Two sensors under the nose of a mobile robot read magnetic strips on the floor from no more than 35 mm, and this bracket holds them. With heights from the floor, x from the robot's centre line and depth forward from the front face of a steel bulkhead, the bulkhead has M4 threads at x ±20, height 58; the sensors, 32 × 14 × 10 mm and 12 g each, are centred at x ±42, depth 15, with their tops at height 42 and M3 threads 11 mm to each side of their centres. Free room reaches to x ±68, depth 27 and height 65, the robot shakes over sills, and one bracket goes into each of 1,500 robots a year.

The sensors must see the floor's field undisturbed, so the bracket must not be magnetic. That rules out the usual steel sheet. Aluminium 5052-H32 bends well and needs no coating indoors.

One angle carries both sensors, which keeps them level with each other. It is laser cut from 2 mm sheet and bent once. The upright lies on the bulkhead and rises to 64 mm, around the two M4 screws. The shelf's underside is at 42 mm and the sensors hang below it, so their faces are 32 mm above the floor, inside the 35 mm range.

The shelf reaches 22 mm forward, level with the sensors' front edge, and is 120 mm wide. With 24 g to carry, 2 mm is ample. Holes of 4.5 and 3.4 mm pass the M4 and M3 screws, and the free corners are rounded at 3 mm.

The part in build123d (millimetres):

```python
"""Magnet bracket. Aluminium, so that it doesn't screen the floor strips' field.

X is across from the robot's centre line, y forward, z up from the floor; the bulkhead's front face, where depth is 0, lies at y = 226.
"""

import math
from build123d import *

RIGHT = (1, 0, 0)
FORE = (0, 1, 0)
UP = (0, 0, 1)
SIDES = (-1, 1)
CLEAR = {2: 2.4, 3: 3.4, 4: 4.5, 5: 5.5, 6: 6.6}  # ISO 273 clearance holes


def paired(points):
    """The points of the right side, and their mirror images before them."""
    return [(side * p[0], *p[1:]) for side in SIDES for p in points]


LIGHT, SHEET = 2, 4  # sheet gauges, of this bracket and of the bulkhead; each is bent at a radius of its thickness
WALL_END = 222
HEAD_Y = WALL_END + SHEET
MAGNET_X, MAGNET_Y, MAGNET_TOP, MAGNET_SCREW_X = 42, 241, 42, 11
MAGNET_BRACKET_SCREWS = paired([(20, 58)])


def outline(points):
    """A polygon; a third number rounds that corner."""
    with BuildSketch() as shape:
        Polygon(*[p[:2] for p in points], align=None)
        for x, y, *radius in points:
            if radius:
                fillet(shape.vertices().sort_by_distance((x, y, 0))[0], radius[0])
    return shape.sketch


def beside(path, distance):
    """The line that runs so far to the left of a path, with its corner radii about the same centres."""
    points = [Vector(p[:2]) for p in path]
    ways = [(b - a).normalized() for a, b in zip(points, points[1:])]
    line = []
    for k, point in enumerate(points):
        before, after = ways[max(k - 1, 0)], ways[min(k, len(ways) - 1)]
        corner = point + Vector(UP).cross(before + after) * (distance / (1 + before.dot(after)))
        line.append((corner.X, corner.Y, *[r - distance * math.copysign(1, before.cross(after).Z) for r in path[k][2:]]))
    return line


def strip(path, t):
    """The section of bent sheet about its middle line; a corner without a radius of its own has an inside radius of t."""
    path = [path[0], *[p if len(p) > 2 else (*p, 1.5 * t) for p in path[1:-1]], path[-1]]
    return outline(beside(path, -t / 2) + beside(path, t / 2)[::-1])


def prism(sketch, plane, amount, draft=0):
    with BuildPart() as solid:
        with BuildSketch(plane):
            add(sketch)
        if draft:
            face = solid.pending_faces[0]
            solid.pending_faces, solid.pending_face_planes = [], []
            way = plane.z_dir * math.copysign(1, amount)
            extrude(face if face.normal_at().dot(way) > 0 else -face, amount=abs(amount), dir=way, taper=draft)
        else:
            extrude(amount=amount, dir=plane.z_dir)
    return solid.part


def along_x(sketch, start, end, draft=0):
    """Extrudes a sketch in y and z; with draft it narrows toward the end."""
    return prism(sketch, Plane.YZ.offset(start), end - start, draft)


def at(point, way=UP):
    """The place of a piece whose z axis points that way."""
    return Location(Plane(origin=point, x_dir=FORE if abs(way[0]) > 0.9 else RIGHT, z_dir=way))


def on_y(points, y):
    return [(x, y, z) for x, z in points]


def on_z(points, z):
    return [(x, y, z) for x, y in points]


def turned(profile):
    """A solid of revolution about z from its (radius, z) corners."""
    with BuildPart() as solid:
        with BuildSketch(Plane.XZ):
            add(outline(profile))
        revolve(axis=Axis.Z)
    return solid.part


def drill(points, way, d, depth, sink=0):
    """Holes in the piece that is being built; sink is the mouth of a 90 degree countersink."""
    mouth = [(sink / 2, 0), (d / 2, (sink - d) / 2)] if sink else [(d / 2, 0)]
    tool = turned([(0, 0), *mouth, (d / 2, depth), (0, depth)])
    add([tool.moved(at(p, way)) for p in points], mode=Mode.SUBTRACT)


def magnet_screws():
    return paired([(MAGNET_X + side * MAGNET_SCREW_X, MAGNET_Y) for side in SIDES])


y, z = HEAD_Y + LIGHT / 2, MAGNET_TOP + LIGHT / 2
with BuildPart() as bracket:
    add(along_x(strip([(y, 64), (y, z), (MAGNET_Y + 7, z)], LIGHT), -60, 60))
    fillet(bracket.edges().filter_by(Axis.Y).group_by(Axis.Z)[-1] + bracket.edges().filter_by(Axis.Z).group_by(Axis.Y)[-1], 3)
    drill(on_y(MAGNET_BRACKET_SCREWS, HEAD_Y), FORE, CLEAR[4], LIGHT)
    drill(on_z(magnet_screws(), MAGNET_TOP), UP, CLEAR[3], LIGHT)

result = bracket.part
```
